A gloved finger slides this button sideways on top of a drone to release the battery.

Datum: outer surface of the top cover, x along the travel.

- The cover is 1.5 mm thick, with a slot from x = -6 to +6.5 mm, 5.2 mm wide.
- Under the cover lies a 2 mm thick slider. One 2.2 × 6.5 mm tapping screw comes up through it at x = -3 mm in the rest position.
- The pair must travel exactly 6.5 mm, stopped by the slot's ends, and must not pinch the cover.
- A spring returns it; the finger pushes with up to 8 N.
- At rest the slot must be hidden.
- Rain, dust; 150 a year.

The travel fixes the stem: a 12.5 mm slot less 6.5 mm leaves 6 mm, so the stem is 6 mm long and its ends are the stops. At 4.6 mm wide it has 0.3 mm of play on each side. It is 1.9 mm deep, so the slider tightens against the stem and leaves the 1.5 mm cover 0.4 mm of freedom.

The head is 18 × 9 mm and hides the slot at rest. It stands 4.5 mm high, which gives a glove an edge to push, and its sides slope by 12°.

The screw has 4.5 mm left after the slider. Its 1.7 mm hole is 5.2 mm deep, starts in the stem and ends 1.2 mm below the top, so the button's face stays closed. PA12, powder printed, takes the thread directly and slides on the cover without grease.

The model, in CadQuery:

```python
"""Latch button."""

import cadquery as cq

WALL = 1.5
STEM_X = -3
STEM = (6, 4.6, WALL + 0.4)

button = (
    cq.Workplane("XY")
    .placeSketch(cq.Sketch().rect(18, 9).vertices().fillet(2.5))
    .extrude(4.5, taper=12)
)
stem = cq.Workplane("XY", origin=(STEM_X, 0, -STEM[2])).box(*STEM, centered=(True, True, False))
hole = cq.Workplane("XY", origin=(STEM_X, 0, -STEM[2])).circle(1.7 / 2).extrude(5.2)

result = button.union(stem).cut(hole)
```
